This is the middle housing of a small servo motor. It holds the stator and joins two end brackets. Datum: front joint face and shaft axis; y is up, angles run from x toward y.

- Stator core: 56.08 mm across, 30.8 long, starting 2.8 behind the datum. It goes in from the rear and must hold 4.46 N m at 100 C.
- Front bracket: spigot 54.98 across, 2.6 long, with an O-ring.
- Rear bracket: joint face at 37; spigot 56.48 across, 2.6 long, with an O-ring.
- Four M3 screws pass right through, on a 62 circle at 32° and every 90°.
- One 2.5 × 6 dowel at each end, half in the frame, on the same circle at 238°.
- A 1.5 × 3 pin in the underside, 28.5 behind the datum, enters the core's keyway.
- M5 heads, 8.5 across, pass outside at all four corners, on a 70 circle.
- Section within the 60 mm square flange; wash-down.
- 60,000 a year.

Everything outside runs straight from end to end, so I extrude 6063-T6, saw it and bore it. The four screw holes are part of the section.

The corners are relieved at R5.25, concentric with the M5 screws, which gives their heads 1 mm all round. This leaves 1.75 mm of wall beside the core and 1.52 at the rear register. Inside the screw holes it is thinner, 1.3 and 1.07.

The bore steps up from front to rear: 54.96, 56, then 56.46 mm. The core can pass the rear register and stops on a 0.52 mm shoulder, 2.8 mm in. It sits 0.08 mm tight, a mean hoop stress of at most 0.08/56 × 69,000 = 99 MPa, and more where the wall is thin. At 100 C aluminium has outgrown steel by 0.05, and the remaining 0.03 still holds about 35 N m.

The core, shrunk in, also opens both registers by about 0.05 mm. Bored to 55 and 56.5, they would leave the spigots 0.07 mm of play instead of 0.02. So I bore them 0.04 under size, to 54.96 and 56.46, which leaves 0.03 once the core is in.

Both mouths have 0.3 mm lead-ins. The dowels press into 2.49 mm holes, and the pin's hole is 1.55, so it is bonded and sealed.

CAD program (CadQuery, mm):

```python
"""Frame."""

from math import cos, radians, sin, tan
import cadquery as cq

SQUARE = 60
FRAME_AT = 11.5
REAR_AT = 48.5
FRAME_L = REAR_AT - FRAME_AT
FLAT_W, RELIEF_R, RIDGE_R = 39, 5.25, 0.8
SCREW_PCD, SCREW_SKEW = 62, 13
TIE_ANGLE, COVER_ANGLE = 45 - SCREW_SKEW, 45 + SCREW_SKEW
STOCK, LEAD_IN = 0.5, 0.3
FIT = 0.01
CLEARANCE = {1.6: 1.8, 2: 2.2, 2.5: 2.9, 3: 3.4}
REGISTER_D, REAR_REGISTER_D, SPIGOT_L = 55, 56.5, 2.6
STRETCH = 0.04  # the registers are bored this much under size; the core, shrunk in, opens them by 0.05
DOWEL_D = 2.5
DOWEL_DEPTH = 4
DOWEL_SEAT = DOWEL_D - FIT
FRAME_DOWEL_ANGLE = COVER_ANGLE + 180
CORE_D = 56
SHEET = 0.35
LAYERS = 88
STACK_L = SHEET * LAYERS  # the die stacks to this length within half a sheet; 0.8 is free behind it
STACK_AT = FRAME_AT + SPIGOT_L + 0.2
KEY_D = 1.5
KEY_L = 3
KEY_AT = 40
KEY_PLAY = 0.05


def polar(r, angle):
    return r * cos(radians(angle)), r * sin(radians(angle))


def lean(height, angle):
    return height * tan(radians(angle))


def revolved(points):
    """A solid of revolution about z from (r, z) corners."""
    return cq.Workplane("XZ").polyline(points).close().revolve(360, (0, 0, 0), (0, 1, 0))


def blind_hole(d, depth, sink):
    """What a drill leaves from z = 0 down, with a countersunk mouth."""
    mouth = [(sink / 2 + 1, 1), (d / 2, (d - sink) / 2)]
    return revolved([(0, 1), *mouth, (d / 2, -depth), (0, -depth - lean(d / 2, 20))])


def dowel_hole(d):
    return blind_hole(d, DOWEL_DEPTH, sink=d + 2 * LEAD_IN)


def on_flat(edge):
    center = edge.Center()
    return max(abs(center.x), abs(center.y)) > SQUARE / 2 - 0.01


def body():
    """The square with its corners relieved for the mounting screws."""
    reliefs = (
        cq.Workplane("XY")
        .rarray(FLAT_W + SQUARE, FLAT_W + SQUARE, 2, 2)
        .rect(SQUARE, SQUARE)
        .extrude(FRAME_L)
    )
    return (
        cq.Workplane("XY")
        .rect(SQUARE, SQUARE)
        .extrude(FRAME_L)
        .cut(reliefs)
        .edges("|Z").filter(lambda e: not on_flat(e)).fillet(RELIEF_R)
        .edges("|Z").filter(on_flat).fillet(RIDGE_R)
    )


SHOULDER = STACK_AT - FRAME_AT
REGISTER_R, REAR_REGISTER_R = (REGISTER_D - STRETCH) / 2, (REAR_REGISTER_D - STRETCH) / 2
FRAME_BORE = [(REGISTER_R + LEAD_IN, 0), (REGISTER_R, LEAD_IN), (REGISTER_R, SHOULDER), (CORE_D / 2, SHOULDER),
              (CORE_D / 2, SHOULDER + STACK_L), (REAR_REGISTER_R, SHOULDER + STACK_L + STOCK), (REAR_REGISTER_R, FRAME_L - LEAD_IN),
              (REAR_REGISTER_R + LEAD_IN, FRAME_L)]

bore, dowel = revolved([(0, 0), *FRAME_BORE, (0, FRAME_L)]), dowel_hole(DOWEL_SEAT)
screws = (
    cq.Workplane("XY")
    .polarArray(SCREW_PCD / 2, TIE_ANGLE, 360, 4)
    .circle(CLEARANCE[3] / 2)
    .extrude(FRAME_L)
)
spot = polar(SCREW_PCD / 2, FRAME_DOWEL_ANGLE)
# for the pin that clocks the stator, bonded and sealed into the underside
key = (
    cq.Workplane("XZ", origin=(0, -SQUARE / 2, KEY_AT - FRAME_AT))
    .circle((KEY_D + KEY_PLAY) / 2)
    .extrude(-KEY_L)
)

result = (
    body()
    .cut(screws)
    .cut(bore)
    .cut(dowel.rotate((0, 0, 0), (1, 0, 0), 180).translate((*spot, 0)))
    .cut(dowel.translate((*spot, FRAME_L)))
    .cut(key)
)
```
